A valve drive senses torque by letting its worm slide against disc springs. The cap closes one end of the worm's bore, backs the springs there and ends the worm's travel.

Measure outward from the housing's joint face, which is 85 mm across. Behind it the bore is 57 mm for a depth of 6 mm, then 52 mm. A sliding guide has a 51.8 mm flange whose outer face rests at −7 mm, and a 25 mm tube that ends at +11.5 mm. The disc springs ride on this tube. They are 50 mm across, 17.4 mm long as fitted, and bear on the cap with their outer edge.

The guide must be stopped after 3 mm of outward travel. At 755 N/mm the springs press with 2.3 kN at rest and 4.5 kN at the stop.

Four M6 threads sit on a 70 mm circle. There is oil inside and rain outside. Plan on 300 a year.

Two depths matter, and both are turned in one piece of S355 from the same joint face. The floor for the springs lies at 10.4 mm, which is −7 plus their fitted 17.4 mm. A 28 mm recess goes on to 14.5 mm, where the guide's tube lands after exactly 3 mm. The end is closed, 4.5 mm thick there.

The spring room is 52.5 mm wide, 0.5 mm more than the housing's bore, because the guide's flange enters it by 1.5 mm at full travel. The guide can lie 0.1 mm low in its bore and the cap sit 0.05 mm high; in a 52 mm room the flange would then catch the edge by 0.05 mm after half its travel, and the drive would no longer sense its torque. At 52.5 mm the room clears the flange by 0.2 mm and leaves 1.1 mm of wall under the O-ring's groove. The springs press on a 50 mm circle and the screws hold on 70 mm, so the flange, 182 mm round at the root of a 58 mm boss, bends over a 10 mm arm: 4,530 × 10 / (182 × 10² / 6) = 15 MPa. Plain steel is ample.

A nose of 56.9 mm, 5.5 mm long, centres the cap in the 57 mm bore. Its O-ring groove is 1.15 mm deep from the bore, for a 1.5 mm cord, and keeps oil in and rain out. The flange is 84 mm across and 10 mm thick, with four 6.6 mm holes. The boss is 58 mm across to give the screws' heads room: a socket head is 10 mm wide, or up to 10.2 mm if knurled, and a 60 mm boss would leave it just 10 mm, where this one leaves 12 mm. The wall round the spring room is 2.75 mm, and even if it took the whole moment alone it would see 4,530 × 7.4 / (174 × 2.75² / 6) = 153 MPa, which S355 bears. Each screw carries about 1.1 kN. The cap is painted.

The model, in FreeCAD:

```python
"""Spring cap."""

import FreeCAD as App
import Part
from FreeCAD import Vector
from math import cos, radians, sin

BEARING_X = (-57, 90)
BEARING_D = 52
BEARING_W = 15
PACK_L = 17.4
PACK_SEAT_T = 3
PACK_GUIDE_L = 18.5
WORM_FLOAT = 3
CAP_X, CAP_D, CAP_T, CAP_CIRCLE, CAP_BORE, CAP_NOSE = 115, 84, 10, 70, 57, -5.5
PACK_X = BEARING_X[0] - PACK_SEAT_T, BEARING_X[1] + BEARING_W + PACK_SEAT_T
DOWN = Vector(0, 0, -1)


def polar(r, angle):
    return r * cos(radians(angle)), r * sin(radians(angle))


def circle_of(d, n, start=0):
    return [polar(d / 2, start + 360 * k / n) for k in range(n)]


def turned(outside, inside):
    """A solid about z. Both profiles rise, as (diameter, height)."""
    outline = outside + inside[::-1]
    points = [Vector(d / 2, 0, z) for d, z in outline]
    section = Part.Face(Part.makePolygon(points + points[:1]))
    return section.revolve(Vector(0, 0, 0), Vector(0, 0, 1), 360)


def plain(d, start, end):
    return [(d, start), (d, end)]


def eased(d, start, end, edge=0.5):
    """A chamfered length of shaft; with a negative edge, of bore."""
    return [(d - 2 * edge, start), (d, start + abs(edge)), (d, end - abs(edge)), (d - 2 * edge, end)]


def ring(d, hole, h):
    return turned(plain(d, 0, h), plain(hole, 0, h))


def groove(face_d, root_d, z, width):
    return ring(max(face_d, root_d), min(face_d, root_d), width).translated(Vector(0, 0, z - width / 2))


def bore(d, depth, position):
    return Part.makeCylinder(d / 2, depth, position, DOWN)


CAP_FLOOR, CAP_STOP = PACK_X[1] + PACK_L - CAP_X, PACK_X[1] + PACK_GUIDE_L + WORM_FLOAT - CAP_X
# The boss clears the screws' heads; the spring room is wider than the housing's bore, so that the guide's flange can't catch its edge
SPRING_CAP = ([(CAP_BORE - 0.9, CAP_NOSE), *plain(CAP_BORE - 0.1, CAP_NOSE + 0.4, 0), *eased(CAP_D, 0, CAP_T), *plain(58, CAP_T, 18), (56, 19)],
              [*plain(BEARING_D + 0.5, CAP_NOSE, CAP_FLOOR), *plain(28, CAP_FLOOR, CAP_STOP), *plain(0, CAP_STOP, 19)])
CAP_GROOVE = (CAP_BORE, CAP_BORE - 2.3, -3, 2.1)

cap = turned(*SPRING_CAP)
cap = cap.cut(groove(*CAP_GROOVE))
for x, y in circle_of(CAP_CIRCLE, 4, 45):
    cap = cap.cut(bore(6.6, CAP_T, Vector(x, y, CAP_T)))

result = cap
Part.show(result)
```
